- Outer half of a clamp that holds two water-filled latex tubes, the lips of a trumpet-playing exhibit, by their ends.
- Datum: midway between the tubes, in the plane of their axes.
- Tube ends: axes at ±9.5, each stretched over a rigid 17 mm mount; latex wall 0.3. The seat is 10.3 long, then comes a twine binding that must not be pressed.
- Inner half: ends 0.5 below the plane.
- M4 studs at ±22 rise 24 above the plane; thumb nuts 8 high and 10 across close the clamp by hand.
- Water at 9.5 kPa pushes each mount outward with about 2 N.
- Copper alloys spoil latex.
- 8 a year. Staff open it when a lip wears out.

The clamp must grip thin latex evenly without cutting it, and contain no copper. Acetal is smooth, stands water and routes cleanly from plate. The profile is cut in one setting. A corner-rounding cutter follows its tube side on one face and, with the block turned over, on the other, and the two stud holes are drilled across it in a jig.

Both recesses have a radius of 8.75 mm, against 8.8 mm for mount and latex, so the rubber is pinched nearly all round. The block ends 0.5 mm short of the plane of the axes. With the other half this leaves a 1 mm gap, so the nuts press on the latex before the halves can meet. Sharp edges on the recesses could cut the 0.3 mm latex, so all of them, along the gap and on both faces, have a smooth 0.5 mm radius, which runs on round the ends that face the gap. The inner half pinches the same latex, and the same radius is asked of its designer.

It is 10 mm wide, of which 9 mm press between the rounded edges, and stays on the 10.3 mm seat, off the twine. Its height of 15.5 mm leaves 7.25 mm behind each recess and 8 mm of stud for the nut. At 56 mm long it has 3.75 mm outside the 4.5 mm stud holes.

CAD program (CadQuery, mm):

```python
"""Lip clamp. Its outer face lies on y = 0 and y points toward the tubes, whose axes, with the brief's datum, are at y = 16."""

import cadquery as cq

CLEAR = {3: 3.4, 4: 4.5, 5: 5.5, 6: 6.6, 8: 9}
LIP_BORE = 16
LIP_WALL = 0.3
LIP_Z = 9.5
CLAMP_L, CLAMP_W, CLAMP_GAP, CLAMP_STUD, CLAMP_OUT = 56, 10, 1, 22, 16
CLAMP_EDGE = 0.5  # radius of all edges on the tubes' side, which would cut the latex if sharp
MOUNT_D = LIP_BORE + 1
height = CLAMP_OUT

tubes = (
    cq.Workplane("XY")
    .pushPoints([(-LIP_Z, height), (LIP_Z, height)])
    .circle(MOUNT_D / 2 + LIP_WALL - 0.05)
    .extrude(CLAMP_W, both=True)
)
holes = (
    cq.Workplane("XZ")
    .pushPoints([(s * CLAMP_STUD, 0) for s in (-1, 1)])
    .circle(CLEAR[4] / 2)
    .extrude(height, both=True)
)

clamp = (
    cq.Workplane("XY")
    .box(CLAMP_L, height - CLAMP_GAP / 2, CLAMP_W, centered=(True, False, True))
    .cut(tubes)
    .edges()
    .filter(lambda edge: edge.BoundingBox().ymin > 1)  # all that stand clear of the outer face
    .fillet(CLAMP_EDGE)
    .cut(holes)
)

result = clamp
```
